This part is the floor and side walls of a flat tank that spreads moist HF vapour over a furnace floor. Datum: centre of the underside of its floor, z up.

- A flat plate, 306 x 108 mm, closes it from above; the plate's underside is at z = 11.2.
- Four round posts, 17 mm in diameter, pass through the floor at x = ±37.5 and ±112.5, y = 0, and end at z = -0.5. Each pulls up on the tank with about 680 N.
- Gas enters from above through four 4.5 mm ports at x = ±136.5, y = ±49.2, in all 5 to 20 l/min.
- It must leave evenly, sweep at least 270 x 90 mm of the flat furnace floor beneath, and escape on all sides.
- Rinse water must be removable.
- 15 to 60 °C; 40 a year.

Gas should leave evenly, so the outlets must resist far more than the feed jets disturb. I use 24 holes of 1 mm on a 37.5 x 33 mm grid; their gas sweeps the margin as it escapes. At 20 l/min they drop about 370 Pa, against a jet head of 16 Pa.

The pan is 316L sheet, 1.5 mm thick, laser cut and folded, which suits 40 a year without a drawing die. The long walls lap the short ones, leaving 0.25 mm slits for the corner welds.

Four pressed dimples on 278 x 80 mm centres form feet 1.5 mm high. They leave 1 mm under the posts, which stand 0.5 mm proud. They start 6.5 mm from the folds, so pressing does not disturb the bends. A 1 mm hole in each foot is there for purge gas to blow out the last water when the tank is lifted, which is to be tested.

The post holes are 17.3 mm, giving 0.3 mm of play for welding.

CAD program (build123d, mm):

```python
"""Pan. Each foot is also a sump: with the unit lifted, purge gas blows the last rinse water out through its hole."""

from math import cos, radians, sin
from build123d import *

TANK_L, TANK_W, TANK_H = 306, 108, 12.7
SHEET = 1.5
FOLD_R, SEAM_GAP = 1.5, 0.25
GORE = ((3, -0.1), (40, -0.1), (55, 0.9), (72, 1.1), (90, FOLD_R - SEAM_GAP))  # a fold widens with its angle to close the corner
CORNER_R = 1.5
PAN_H = TANK_H - SHEET
FOOT_D, FOOT_H, FOOT_X, FOOT_Y = 6, 1.5, 139, 40  # pressed dimples keep a gas gap under the outlets
OUTLET_D, OUTLET_GRID = 1, (37.5, 33, 8, 3)  # pitches and counts; few and small, so that they meter the flow and blow clear
WELD_PLAY = 0.3  # of the bosses in their holes
BOSS_D = 17
ROD_PITCH = 75
ROD_AT = [((i - 1.5) * ROD_PITCH, 0) for i in range(4)]
FOOT_AT = [(x, y) for y in (-FOOT_Y, FOOT_Y) for x in (-FOOT_X, FOOT_X)]
OUTLET_AT = [(p.position.X, p.position.Y) for p in GridLocations(*OUTLET_GRID)]
UP = (Align.CENTER, Align.CENTER, Align.MIN)


def corner_seams():
    """The pan's four weld seams: a vee through the folds, and a slit where the long walls lap the short ones."""
    fold, near, far = FOLD_R + SHEET, FOLD_R - SEAM_GAP / 2, 5 * SHEET
    corner = Vector(TANK_L / 2 - fold, TANK_W / 2 - fold, fold)
    vees = []
    for angle, e in GORE:
        s, c = sin(radians(angle)), cos(radians(angle))
        points = [(near * s, e, -near * c), (far * s, e, -far * c), (e, far * s, -far * c), (e, near * s, -near * c)]
        vees.append(Face(Wire.make_polygon([corner + p for p in points])))
    with BuildPart() as seams:
        loft(vees, ruled=True)
        with Locations(corner + (FOLD_R - SEAM_GAP, FOLD_R - SEAM_GAP, 0)):
            Box(far, SEAM_GAP, PAN_H, align=Align.MIN)
        mirror(about=Plane.XZ)
        mirror(about=Plane.YZ)
    return seams.part


dimple = Cone(FOOT_D / 2, FOOT_D / 2 + FOOT_H, FOOT_H, align=(Align.CENTER, Align.CENTER, Align.MAX))
with BuildPart() as pan:
    Box(TANK_L, TANK_W, PAN_H, align=UP)
    offset(amount=-SHEET, openings=pan.faces().sort_by(Axis.Z)[-1])
    fillet(pan.edges().group_by(Axis.Z)[1], FOLD_R)
    fillet(pan.edges().group_by(Axis.Z)[0], FOLD_R + SHEET)
    add(corner_seams(), mode=Mode.SUBTRACT)  # drawn as folded, before the weld fills them
    with Locations(FOOT_AT):
        add(dimple)
        with Locations((0, 0, SHEET)):
            add(dimple, mode=Mode.SUBTRACT)
    with BuildSketch():
        RectangleRounded(TANK_L, TANK_W, CORNER_R)
        with Locations(ROD_AT):
            Circle((BOSS_D + WELD_PLAY) / 2, mode=Mode.SUBTRACT)
        with Locations(OUTLET_AT + FOOT_AT):
            Circle(OUTLET_D / 2, mode=Mode.SUBTRACT)
    extrude(amount=PAN_H, both=True, mode=Mode.INTERSECT)

result = pan.part
```
